- The fixed half of a clamp that holds a 0.9 kg welding torch by its round handle, 32 mm across. It alone sets where the handle's axis lies. That axis is the datum.
- Behind it: a flat holder face, 34 mm wide, 24 mm from the axis. It has two M5 threads, 13 mm deep, 18 mm apart across the handle, and two 4 mm dowels 16 mm apart along it, standing 6 mm out.
- In front: the loose half, whose face ends 0.5 mm before the axis. Two M5 screws come through it, 42 mm apart, and reach 10 mm past the axis.
- The seat stays on the holder when a torch is changed.
- Spatter and warmth from welding. 600 a year.

The seat must stay put while torches come and go, so its own screws are separate from the clamping screws. They go in from the bore, under the handle. Their counterbores leave 3 mm of floor, and the heads lie just below the 32 mm bore, so the handle never touches them. Two reamed holes take the dowels, which fix the axis; the screws only hold.

I mill it from 6061 block, 54 mm wide and 26 mm long. At that width 2.5 mm of metal remains between the bore and the M5 threads in the ears, which are 11.5 mm deep. The face stops 0.5 mm short of the axis. With the other half that makes a 1 mm gap, so the screws squeeze the handle and not the two halves.

Chamfers of 10 mm bring the back down to the holder's 34 mm width.

The part in build123d (millimetres):

```python
"""Clamp seat."""

import math
from dataclasses import dataclass
from build123d import *

PITCH = {2.5: 0.45, 3: 0.5, 4: 0.7, 5: 0.8, 6: 1, 8: 1.25, 12: 1.75, 20: 1.5}
CLEARANCE = {2.5: 2.9, 3: 3.4, 4: 4.5, 5: 5.5, 6: 6.6, 8: 9, 12: 13}
SLIDING = 0.03
SEAT_DOWELS = (-8, 8)
HANDLE = 16
CLAMP_LENGTH = 26
CLAMP_WIDTH = 54
CLAMP_DEPTH = 24
CLAMP_GAP = 1
CLAMP_SCREWS = 42
SEAT_SCREWS = 18


def chamfered(corners):
    """The points of an outline; a corner given as (a, b, size) is chamfered."""
    points = []
    for k, (a, b, *size) in enumerate(corners):
        for other in (corners[k - 1], corners[(k + 1) % len(corners)]) if size else ():
            share = size[0] / math.dist((a, b), other[:2])
            points.append((a + (other[0] - a) * share, b + (other[1] - b) * share))
        if not size:
            points.append((a, b))
    return points


def section(corners, plane=Plane.XZ):
    """A sketch of an outline; on the XZ plane its points are (radius, z), to be revolved."""
    with BuildSketch(plane) as sketch:
        Polygon(*chamfered(corners), align=None)
    return sketch.sketch


@dataclass
class Holes:
    """A pattern of like holes. Each place is a mouth, with its z out of the metal."""
    places: list
    d: float
    depth: float
    kind: str = "drill"  # or "ream" or "tap"
    blind: bool = False
    countersink: float = 0
    counterbore: tuple = ()  # diameter, depth
    above: float = 0  # how far the cut starts above the mouth, on a round or sloping face
    fine: float = 0  # pitch of a fine thread

    @property
    def pitch(self):
        return self.fine or PITCH.get(self.d, 0)

    @property
    def core(self):
        return round(self.d - self.pitch, 2 if self.d < 3 else 1) if self.kind == "tap" else self.d

    @property
    def drilled(self):
        """Depth of the drill's full diameter."""
        return self.depth + self.blind * {"tap": 2 * self.pitch, "ream": 0.6, "drill": 0}[self.kind]

    def moved(self, frame):
        return Holes([frame * p for p in self.places], *list(vars(self).values())[1:])


def cut_holes(patterns):
    for holes in patterns:
        r, top = holes.d / 2, holes.above
        wide = max(holes.countersink / 2, holes.counterbore[0] / 2 if holes.counterbore else r)
        outline = [(0, top + 0.01), (wide, top + 0.01)]
        if holes.countersink:
            outline = [(0, top + 0.01), (wide + top + 0.01, top + 0.01), (r, r - wide)]
        if holes.counterbore:
            outline += [(wide, -holes.counterbore[1]), (r, -holes.counterbore[1])]
        if holes.blind and holes.kind == "tap":
            outline += [(r, -holes.depth), (holes.core / 2, -holes.depth), (holes.core / 2, -holes.drilled), (0, -holes.drilled - 0.3 * holes.core)]
        else:
            outline += [(r, -holes.drilled), (0, -holes.drilled - 0.6 * r * holes.blind)]
        with BuildPart(mode=Mode.PRIVATE) as drill:
            revolve(section(outline), Axis.Z)
        with Locations(*holes.places):
            add(drill.part, mode=Mode.SUBTRACT)


def clamp_sketch(side):
    """Half of the clamp: the cap lies at +y, the seat at -y."""
    half, depth, gap = CLAMP_WIDTH / 2, CLAMP_DEPTH - (side > 0) * 2, CLAMP_GAP / 2
    with BuildSketch(Plane.XY.offset(-CLAMP_LENGTH / 2)) as sketch:
        Polygon((-half, side * gap), (half, side * gap), (half, side * depth), (-half, side * depth), align=None)
        if side > 0:
            fillet(sketch.vertices().group_by(Axis.Y)[-1], 10)
        else:
            chamfer(sketch.vertices().group_by(Axis.Y)[0], 10)
        Circle(HANDLE, mode=Mode.SUBTRACT)
    return sketch.sketch


def clamp_holes(side):
    ears = [Pos(x, 0, 0) for x in (-CLAMP_SCREWS / 2, CLAMP_SCREWS / 2)]
    if side > 0:
        return [Holes([p * Pos(0, CLAMP_DEPTH, 0) * Rot(-90, 0, 0) for p in ears], CLEARANCE[5], CLAMP_DEPTH, counterbore=(9, CLAMP_DEPTH - 10))]
    return [Holes([p * Pos(0, -CLAMP_GAP / 2, 0) * Rot(-90, 0, 0) for p in ears], 5, 11.5, "tap", blind=True),
            Holes([Pos(x, -8, 0) * Rot(-90, 0, 0) for x in (-SEAT_SCREWS / 2, SEAT_SCREWS / 2)], CLEARANCE[5], CLAMP_DEPTH - 8, counterbore=(9, CLAMP_DEPTH - 8 - 3), above=2),
            Holes([Pos(0, -HANDLE, z) * Rot(-90, 0, 0) for z in SEAT_DOWELS], 4 + SLIDING, CLAMP_DEPTH - HANDLE, "ream", above=0.5)]


side = -1

with BuildPart() as clamp:
    extrude(clamp_sketch(side), CLAMP_LENGTH, dir=(0, 0, 1))
    cut_holes(clamp_holes(side))

result = clamp.part
```
